- Seals the joint where a kettle's steam tube enters its switch, so that steam reaches the switch and not the wiring.
- Datum: the switch's seat face, heights upward.
- Tube: stainless, 7 mm outside, coming from above and ending 4.5 mm below the seat.
- Switch: a 10 mm bore, 5 mm deep, narrowing to 8 mm below.
- Hot kettle floor: 2.9 mm above the seat.
- Fitting: pushed up the tube first; the switch then rises over it, unseen by the fitter.
- Steam at 100 °C and about 0.01 bar; the floor gets far hotter if boiled dry. No water pressure.
- 200,000 pieces a year.

Steam and a floor that may overheat call for silicone. The pressure is tiny, so a light squeeze is enough, and it also absorbs small errors between tube and switch. The boot is compression moulded, parted at its flange.

Its bore is 6.7 mm on the 7 mm tube, and its body 10.3 mm in the 10 mm seat: 0.3 mm of squeeze on each diameter. The body reaches 4 mm into the bore. Since the switch is fitted blind, the lower end tapers to 8.7 mm over 1.5 mm. The upper end of the bore opens to 7.9 mm to find the tube.

A 12.3 mm flange lies on the seat and stops the boot from being pushed through. It is 2.4 mm high, which leaves 0.5 mm under the hot floor. Only friction holds the boot down, though, and the rising switch can push it up the tube until the flange touches the floor. The body then still reaches 3.5 mm into the bore, 2 mm of it at full width, and seals. Nor does the touch harm it: the switch's dry-boil thermostats open at 135 °C, and silicone stands about 200 °C for long.

The part in CadQuery (millimetres):

```python
"""Steam grommet. A boot on the steam tube's foot, squeezed in the control's seat; its flange lies on the seat at z = 0."""

import cadquery as cq

FLOOR_Z = 53
PLATE_T = 0.6
PLATE_Z = FLOOR_Z - PLATE_T
STEAM_D = 7
STEAM_Z = 45
SEAT_D = 10
SEAT_Z = 49.5

bore, r, low, high = STEAM_D / 2 - 0.15, SEAT_D / 2 + 0.15, STEAM_Z + 0.5 - SEAT_Z, PLATE_Z - SEAT_Z - 0.5

result = (
    cq.Workplane("YZ")
    .polyline([
        (bore, low),
        (r - 0.8, low),
        (r, low + 1.5),
        (r, 0),
        (r + 1, 0),
        (r + 1, high),
        (bore + 0.6, high),
        (bore, high - 1),
    ])
    .close()
    .revolve(360, (0, 0, 0), (0, 1, 0))
)
```
